- Connects a bought swivel caster to the running gear at each corner of an indoor robot. Four per robot, 8,000 a year.
- Datum: the caster's swivel axis.
- Caster: top plate 70 × 44 × 2.5, four M5 screws from below on 56 across × 30 along. Its wheel trails by 15.
- Support above or below: a bar whose centreline runs 12 inboard of the axis, with two M6 screws 32 and 48 from the axis toward the robot's middle. At the rear the bar is 12 wide and passes over the caster. At the front it is 32 wide and ends 25 short of the axis.
- Load: 130 N at rest, 390 N in a jolt.
- A battery cover stands 41 inboard.

The front corner decides the strength, because there the pad reaches past the end of its bar. It lies on top of the bar and the wheel pushes it up, so it bends at the nearer screw, not at the bar's end. With the wheel trailing outward the lever is 32 + 15 = 47 mm. A plate 74 wide and 8 thick, less the 6.6 hole, then sees 390 × 47 / ((74 − 6.6) × 8² / 6) = 25 MPa.

The thickness comes from the threads instead. An M5 × 10 screw through the caster's 2.5 mm plate has 7.5 mm left, so 8 mm of S235 gives one and a half diameters of thread and nothing stands out on top. No loose nuts are needed.

The pad is laser cut, 74 × 82 with 6 mm corners, then drilled and tapped in a jig and powder coated with the M5 threads plugged. The two M6 holes are plain, 6.6 wide, so the screws can enter from either face. Turned round or over, one flat piece serves all four corners.

The model, in build123d:

```python
"""Caster pad. Drawn for the right rear corner; turned round or over, it serves the others.

x runs right and y back from the robot's middle, so the swivel axis stands at (134, 159); z = 0 is half way through the plate.
"""

import math
from build123d import *

SIDE_X = 122
CASTER_X = 134
CASTER_Y = 159
CASTER_HOLES = (56, 30)
CASTER_PAD, CASTER_PAD_Y, PAD_SCREW_Y = (74, 82, 8), 142, (111, 127)
CLEARANCE = {3: 3.4, 4: 4.5, 5: 5.5, 6: 6.6, 8: 9}
SIDES = (-1, 1)
UP = (0, 0, 1)
CUT = Mode.SUBTRACT


def slope(degrees):
    return math.tan(math.radians(degrees))


def grid(along_x, along_y, x=0, y=0):
    return [(x + i * along_x / 2, y + j * along_y / 2) for i in SIDES for j in SIDES]


def facing(point, way):
    """A work plane through point that looks along way; its x is the product's x, or y on a flank."""
    return Plane(point, x_dir=(0, 1, 0) if abs(Vector(way).X) > 0.5 else (1, 0, 0), z_dir=way)


def spots(where, way):
    """The places of a feature: one point, or a list of them."""
    return Locations(*[facing(point, way).location for point in (where if isinstance(where, list) else [where])])


def pad(where, way, size, length, r=0, taper=0, mode=Mode.ADD):
    """Rectangular pads, ribs or pockets with corner radius r that narrow along way by taper degrees."""
    with BuildPart() as one:
        for run in (0, length) if taper else (0,):
            less = run * slope(taper)
            with BuildSketch(Plane.XY.offset(run)):
                if r:
                    RectangleRounded(size[0] - 2 * less, size[1] - 2 * less, r - less)
                else:
                    Rectangle(size[0] - 2 * less, size[1] - 2 * less)
        if taper:
            loft(ruled=True)
        else:
            extrude(amount=length)
    with spots(where, way):
        add(one.part, mode=mode)


def holes(points, d, z, depth):
    with BuildSketch(Plane.XY.offset(z)) as pattern:
        with Locations(*points):
            Circle(d / 2)
    extrude(pattern.sketch, depth, mode=CUT)


FRONT_PAD_SCREWS, REAR_PAD_SCREWS = ([(s * SIDE_X, end * y) for s in SIDES for y in PAD_SCREW_Y] for end in SIDES)

t = CASTER_PAD[2]
with BuildPart() as plate:
    pad((CASTER_X, CASTER_PAD_Y, -t / 2), UP, CASTER_PAD[:2], t, 6)
    holes(grid(*CASTER_HOLES, CASTER_X, CASTER_Y), 5, -t / 2, t)
    holes(REAR_PAD_SCREWS[2:], CLEARANCE[6], -t / 2, t)

result = plate.part
```
